Please design the moving member of a turret's three-ring lock. A piston pushes it forward into two toothed rings at once and draws it back 5 mm to free the disc.

Take its rear face, when locked, as datum. Angles run clockwise, seen from the front.
- Toothed rings: 48 teeth each, flanks 30° from the axis, on diameters 154–180 and 181–204. Their common pitch plane is 22.5 mm ahead; tips 2 mm, roots 2.5 mm. Both have a tooth at 0°.
- Piston: a 135 mm neck, its end 2 mm ahead of the datum, with sixteen M5 threads on a 118 mm circle from 0°. The piston floats 0.08 mm a side in its guide bands.
- Around it: a 204 mm bore. Through it: a 100 mm shaft.
- Behind, 5 mm away: the stop face, with two 8.5 mm holes on a 178 mm circle at 67.5° and 247.5°, which keep the released ring in line.
- A signal rod with an M5 stud, 7 mm long, at radius 87 mm and 22.5°.

Clamping is 55.4 kN, release 16.5 kN, torque 1,840 N·m, tilt 830 N·m. It runs greased. 200 a year.

The teeth alone must place this ring when it is locked, so everything else gets play: 0.5 a side in the bore and 0.5 round the shaft.

One set of teeth from 154 to 203 spans both mating rings. It is turned a half pitch, 3.75°, to fall into their gaps. The steel is 16MnCr5, with carburised and ground flanks, because the teeth seat at every station change. The body is 20 thick. Inside the teeth the front face is 1 lower for the grinding wheel.

A 135 recess, 2 deep, centres the ring on the piston's neck. Clamping presses the two together, so the sixteen M5 screws work only on release, with 16.5/16 = 1.03 kN each. Their heads are sunk from the front.

Two 8 pins are pressed into blind holes in the back. In their 8.5 holes they only stop the released ring from turning out of mesh. A blind M5 thread takes the signal rod.

The part in CadQuery (millimetres):

```python
"""Lock ring. Origin: the middle of the front face, at the teeth's roots; z points rearward, and the brief's datum lies at z = 20."""

import math
import cadquery as cq

PRESS = 0.02
ROOT_R, TOOL_R = 0.6, 0.5  # inside corners that are quenched or carry load: shoulders; counterbores
PITCH = {3: 0.5, 4: 0.7, 5: 0.8, 6: 1, 8: 1.25, 10: 1.5, 12: 1.75}
CLEAR = {3: 3.4, 4: 4.5, 5: 5.5, 6: 6.6, 8: 9, 10: 11}
SINK, SUNK = {5: 9.5, 6: 11, 8: 14, 10: 17}, {5: 5.5, 6: 6.5, 8: 8.5, 10: 10.5}  # counterbores: diameter, depth
FACE_TEETH, FLANK, TOOTH_TIP, TOOTH_ROOT = 48, 30, 2, 2.5  # tip and root from the pitch plane
TEETH_ID = 154
TEETH_OD = 204
LOCK_T = 20
LOCK_RECESS = 2
RUN_OUT = 1
PISTON_NECK = 135
BARREL_D = 100
CYLINDER_PCD = 178
PISTON_PCD = 118
ROD_TAP = (5, 8.5)
GUIDE_PIN = (8, 24)
GUIDE_PIN_DEEP = 11
ROD_R = 87
ROD_ANGLE = 22.5

GUIDE_PINS = (CYLINDER_PCD, 2, 67.5)
PISTON_BOLTS = (PISTON_PCD, 16, 0)
ROD_HOLE = (2 * ROD_R, 1, ROD_ANGLE)


def circle(tool, pcd, count, start=0):
    """Copies of a tool on a bolt circle of a round piece."""
    shape = tool.val()
    return cq.Workplane("XY").polarArray(pcd / 2, start, 360, count).eachpoint(lambda place: shape.moved(place))


def drill(*steps):
    """A stepped drill of (diameter, depth), down from the back face; the last step ends in the drill's point."""
    d, depth = steps[-1]
    point = cq.Solid.makeCone(d / 2, 0, 0.3 * d, cq.Vector(0, 0, LOCK_T - depth), cq.Vector(0, 0, -1))
    tool = cq.Workplane(obj=point)
    for d, depth in steps:
        tool = tool.union(cq.Workplane("XY", origin=(0, 0, LOCK_T - depth)).circle(d / 2).extrude(depth))
    return tool


def tap(d, depth):
    return drill((d, depth), (round(d - PITCH[d] + 0.01, 1), depth + 3 * PITCH[d]))


def half_face_tooth(r, height):
    """Half a coupling tooth's thickness at a height over the pitch plane; each flank holds a radius of that plane."""
    return r * math.tan(math.pi / 2 / FACE_TEETH) - height * math.tan(math.radians(FLANK))


def tooth_section(r):
    """A coupling tooth's section at a radius, hanging from z = 0."""
    foot, crest = half_face_tooth(r, -TOOTH_ROOT), half_face_tooth(r, TOOTH_TIP)
    tip = -(TOOTH_ROOT + TOOTH_TIP)
    return [(-foot, 0), (foot, 0), (crest, tip), (-crest, tip)]


floor = LOCK_T - LOCK_RECESS
inner, outer = TEETH_ID / 2, (TEETH_OD - 1) / 2

# Blank, with a run-out at the front and a recess for the piston's neck at the back
run_out = cq.Workplane("XY").circle(inner).extrude(RUN_OUT).faces(">Z").edges().fillet(ROOT_R)
recess = (
    cq.Workplane("XY", origin=(0, 0, floor))
    .circle(PISTON_NECK / 2)
    .extrude(LOCK_RECESS)
    .faces("<Z")
    .edges()
    .fillet(ROOT_R)
)
ring = (
    cq.Workplane("XY")
    .circle(outer)
    .extrude(LOCK_T)
    .faces(">Z")
    .edges()
    .chamfer(1)
    .cut(run_out)
    .cut(recess)
    .cut(cq.Workplane("XY").circle((BARREL_D + 1) / 2).extrude(LOCK_T))
)

# Straight coupling teeth
band = cq.Workplane(cq.Plane((0, 0, -9), (-1, 0, 0), (0, 0, 1))).circle(outer).circle(inner).extrude(18)
tooth = (
    cq.Workplane("YZ", origin=(inner - 1, 0, 0))
    .polyline(tooth_section(inner - 1))
    .close()
    .workplane(offset=outer - inner + 2)
    .polyline(tooth_section(outer + 1))
    .close()
    .loft(ruled=True)
    .intersect(band)
)
ring = ring.union(circle(tooth, 0, FACE_TEETH, 180 / FACE_TEETH), clean=False)

# Counterbored piston bolts, from the front
counterbore = (
    cq.Workplane("XY")
    .circle(SINK[5] / 2)
    .extrude(SUNK[5])
    .faces(">Z")
    .edges()
    .fillet(TOOL_R)
    .union(cq.Workplane("XY").circle(CLEAR[5] / 2).extrude(LOCK_T))
)
ring = ring.cut(circle(counterbore, *PISTON_BOLTS), clean=False)

# Guide pins and rod thread, from the back
ring = ring.cut(circle(drill((GUIDE_PIN[0] - PRESS, GUIDE_PIN_DEEP + 1)), *GUIDE_PINS), clean=False)
ring = ring.cut(circle(tap(*ROD_TAP), *ROD_HOLE), clean=False)

result = ring
```
